- Lies flat as the front half of a guard's roof, over a moving arm. It must be transparent and must not sag visibly.
- Opening in the aluminium frame: 1,040 x 490 mm.
- It rests on seats 6 mm below the frame's top. Their centres are 18 mm in from the edges, at the four corners and at the middle of each long edge.
- At every seat an M5 screw passes through an 8 mm sleeve with a 20 mm flange.
- Own weight always; 25 °C of temperature change.
- One per machine, 40 machines a year.

Sag decides this one. In 4.76 mm polycarbonate the pane weighs 2.9 kg, or 56 N/m². Held at the corners only, it would span 1,004 mm and hang about 35 mm in the middle. The seats halfway along the long edges cut it into two fields of about 500 x 450 mm, and the sag drops to about 3 mm. So I use all six points and don't need a thicker sheet, which would also stand above the frame.

The outline is 1,036 x 486 mm, leaving 2 mm to the frame all round. The six holes are 9.5 mm for the 8 mm sleeves; that 0.75 mm of play takes the half millimetre by which each end outgrows the aluminium. Outline, 3 mm corners and holes are routed from bronze sheet in one set-up.

The model, in FreeCAD:

```python
"""Front roof pane."""

import FreeCAD as App
import Part
from FreeCAD import Vector

RIGHT, LEFT, BACK, FRONT = (Vector(*v) for v in ((1, 0, 0), (-1, 0, 0), (0, 1, 0), (0, -1, 0)))
THIN_PLATE = 4.76
BAR = 40
HALF = BAR / 2
BRACKET_TAP = 18
PANE_GAP = 2
PANE_HOLE = 9.5
PANE_SPAN = 800
CELL_L = 1120
MID_Y = 550


def grid(wide, deep, z, at=(0, 0)):
    """The four corners of a rectangle."""
    return [Vector(at[0] + i * wide / 2, at[1] + k * deep / 2, z) for i in (-1, 1) for k in (-1, 1)]


def block(x, y, z, radius):
    """A box between limits. radius rounds its upright edges."""
    (x0, x1), (y0, y1), (z0, z1) = x, y, z
    box = Part.makeBox(x1 - x0, y1 - y0, z1 - z0, Vector(x0, y0, z0))
    upright = [e for e in box.Edges if e.BoundBox.ZLength > (z1 - z0) / 2]
    return box.makeFillet(radius, upright)


def pegs(d, length, spots):
    return [Part.makeCylinder(d / 2, length, spot) for spot in spots]


def edge_middles(wide, high):
    """The middle of each long edge of an opening, and the way in from there."""
    sides = [
        (wide, Vector(wide / 2, 0, 0), BACK),
        (wide, Vector(wide / 2, high, 0), FRONT),
        (high, Vector(0, high / 2, 0), RIGHT),
        (high, Vector(wide, high / 2, 0), LEFT),
    ]
    return [(spot, way) for length, spot, way in sides if length > PANE_SPAN]


def pane_screws(wide, high):
    corners = grid(wide - 2 * BRACKET_TAP, high - 2 * BRACKET_TAP, 0, at=(wide / 2, high / 2))
    return corners + [spot + way * BRACKET_TAP for spot, way in edge_middles(wide, high)]


def pane(wide, high):
    """A pane for an opening of this size, with a hole over each corner bracket and holder."""
    sheet = block((PANE_GAP, wide - PANE_GAP), (PANE_GAP, high - PANE_GAP), (0, THIN_PLATE), 3)
    return sheet.cut(pegs(PANE_HOLE, THIN_PLATE, pane_screws(wide, high)))


def make_front_roof_pane():
    return pane(CELL_L - 2 * BAR, MID_Y - HALF - BAR)


result = make_front_roof_pane()
Part.show(result)
```
